Design the gear that passes a servo motor's torque to the hollow sun gear of a robot's base reducer, at 4 to 1. The sun gear has a Ø92 flange, whose seat is the datum, with six M5 threads on a Ø80 circle and a Ø63.96 journal above it. The motor's hardened pinion has 20 teeth of module 2, reaches from 1 mm below the seat to 13 above, and turns 100 mm from the axis. It gives 28.7 N m at peak and runs at up to 2,770 rpm, both ways, in grease. The room round the wheel is Ø176 and ends 16 mm above the seat. Play here shows at the tool. We need 1,000 a year.

Four to one against 20 teeth means 80 teeth, with a pitch circle of 160 mm and a tip circle of 164, which clears the room by 6 mm all round.

The peak tooth force is 28.7 / 0.020 = 1.4 kN, and it reverses. 16MnCr5 is hobbed soft and then case-hardened, so the flanks wear slowly against the hard pinion and the core stays tough. Bore and seat face are ground after hardening, because distortion there would make the wheel run out and the play vary.

The face is 12 mm wide, so the 14 mm pinion covers it with 1 mm over at each side. The 64 mm bore centres on the journal. Six M5 heads sink 5.5 mm into the web, which leaves 6.5 mm under them and nothing standing above the wheel. Teeth are cut 0.1 mm thin for backlash.

The part in CadQuery (millimetres):

```python
"""J1 centre wheel."""

import math
import cadquery as cq


def polar(r, angle):
    return r * math.cos(math.radians(angle)), r * math.sin(math.radians(angle))


LEAD = 0.5
CLEAR = {3: 3.4, 4: 4.5, 5: 5.5, 6: 6.6, 8: 9, 10: 11, 12: 13.5}
MODULE = 2
WHEEL_TEETH = 80
BACKLASH = 0.1
WHEEL_WIDE = 12
WHEEL_BORE = 64
WHEEL_SCREWS_PCD = 80


def gear_outline(teeth):
    """Involute teeth, 20 degrees."""
    pitch_r, involute = MODULE * teeth / 2, lambda a: math.tan(a) - a
    base_r, root_r, tip_r = pitch_r * math.cos(math.radians(20)), pitch_r - 1.25 * MODULE, pitch_r + MODULE
    half = lambda r: math.degrees((math.pi * MODULE / 2 - BACKLASH) / (2 * pitch_r) + involute(math.radians(20)) - involute(math.acos(min(1, base_r / r))))
    foot_r = max(base_r, root_r + 0.3 * MODULE)
    foot, middle, tip = [(r, half(r)) for r in (foot_r, (foot_r + tip_r) / 2, tip_r)]
    root = (root_r, half(foot_r) + math.degrees(0.2 * MODULE / root_r))

    def at(point, k, side):
        r, a = point
        return polar(r, 360 * k / teeth + side * a)

    outline = cq.Workplane("XY").moveTo(*at(root, -1, 1))
    for k in range(teeth):
        outline = (
            outline.lineTo(*at(root, k, -1))
            .lineTo(*at(foot, k, -1))
            .threePointArc(at(middle, k, -1), at(tip, k, -1))
            .lineTo(*at(tip, k, 1))
            .threePointArc(at(middle, k, 1), at(foot, k, 1))
            .lineTo(*at(root, k, 1))
        )
    return outline.close()


wheel = (
    gear_outline(WHEEL_TEETH)
    .extrude(WHEEL_WIDE)
    .faces(">Z")
    .workplane(origin=(0, 0, 0))
    .hole(WHEEL_BORE)
    .faces("<Z")
    .edges(cq.selectors.NearestToPointSelector((0, 0, 0)))
    .chamfer(LEAD)
    .faces(">Z")
    .workplane(origin=(0, 0, 0))
    .polarArray(WHEEL_SCREWS_PCD / 2, 0, 360, 6)
    .cboreHole(CLEAR[5], 9.5, 5.5)
)

result = wheel
```
